Four cable combs in each robot need something to stand on.

A comb is 34.2 mm long and 8 mm wide. Its single M3 screw sits on the width's centreline, 4 mm from one end, and goes on into a thread in the frame behind. The comb's four cable slots open downward, between 1.9 and 25.8 mm from the other end. Whatever lies below has to close them, or the cables can work out.

At three places the comb's underside must be 15 mm off the frame, to clear a moving flag. At the fourth it must be 8 mm off. The cables are 4.4 and 5.7 mm across with soft jackets, lie still here, and pull with a few newtons at most. Dry clean-room air.

For 200 robots that makes 800 a year.

Two heights are asked for, 15 and 8 mm, and the comb is itself 8 mm wide. A bar of 34.2 x 15 x 8 mm therefore serves all four places: on edge it lifts the comb by 15 mm, and on its side by 8 mm.

To allow that, two 3.4 mm holes cross at the same point, 4 mm from one end, one through each thickness. The comb's screw uses whichever one stands upright. The full length closes all four cable slots. Lying flat, the seat is wider than the comb, which does no harm.

The load is tiny and the cables rest against it, so I choose acetal, which is smooth and kind to their jackets. It is sawn from flat bar and drilled in a jig, with no milling.

The model, in CadQuery:

```python
"""Comb seat."""

import cadquery as cq

CLEAR = {2.5: 2.9, 3: 3.4, 4: 4.5, 5: 5.5, 6: 6.6, 8: 9}
POWER_D = 5.7
ENCODER_D = 4.4
TRUNK_D = 4.5
HOSE_D = 4
COMB_W = 8
COMB_WEB = 1.5
WAY_W = {"power": POWER_D, "encoder": ENCODER_D, "trunk": TRUNK_D, "hose": HOSE_D, "screw": 5}
COMBS = {"Band comb": ("reach encoder", "rotation encoder", "reach power", "rotation power", "screw"),
         "Head comb": ("trunk", "hose", "reach encoder", "rotation encoder", "screw", "reach power", "rotation power"),
         "Deck comb": ("screw", "hose", "rotation encoder", "rotation power"),
         "Twin comb": ("lift encoder", "screw", "lift power")}  # what lies side by side in each
RISER_STAND = 15


def comb_ways(comb):
    """Each line's place from the comb's screw, and its diameter."""
    widths = [WAY_W[name.split()[-1]] for name in COMBS[comb]]
    middles = {name: sum(widths[:k]) + k * COMB_WEB + widths[k] / 2 for k, name in enumerate(COMBS[comb])}
    return {name: (x - middles["screw"], d) for (name, x), d in zip(middles.items(), widths)}


def comb_ends(name):
    edges = [x + s * (d / 2 + COMB_WEB) for x, d in comb_ways(name).values() for s in (-1, 1)]
    return min(edges), max(edges)


def make_comb_seat():
    """Stands under a cable comb: on edge it lifts the comb by 15 mm, flat by 8 mm.

    Drawn on edge, with the origin where the two screw holes cross, at mid-height"""
    x0, x1 = comb_ends("Band comb")
    return (
        cq.Workplane("XY")
        .box(x1 - x0, COMB_W, RISER_STAND)
        .translate(((x0 + x1) / 2, 0, 0))
        .faces(">Z").workplane(origin=(0, 0, 0)).hole(CLEAR[3])
        .faces(">Y").workplane(origin=(0, 0, 0)).hole(CLEAR[3])
    )


result = make_comb_seat()
```
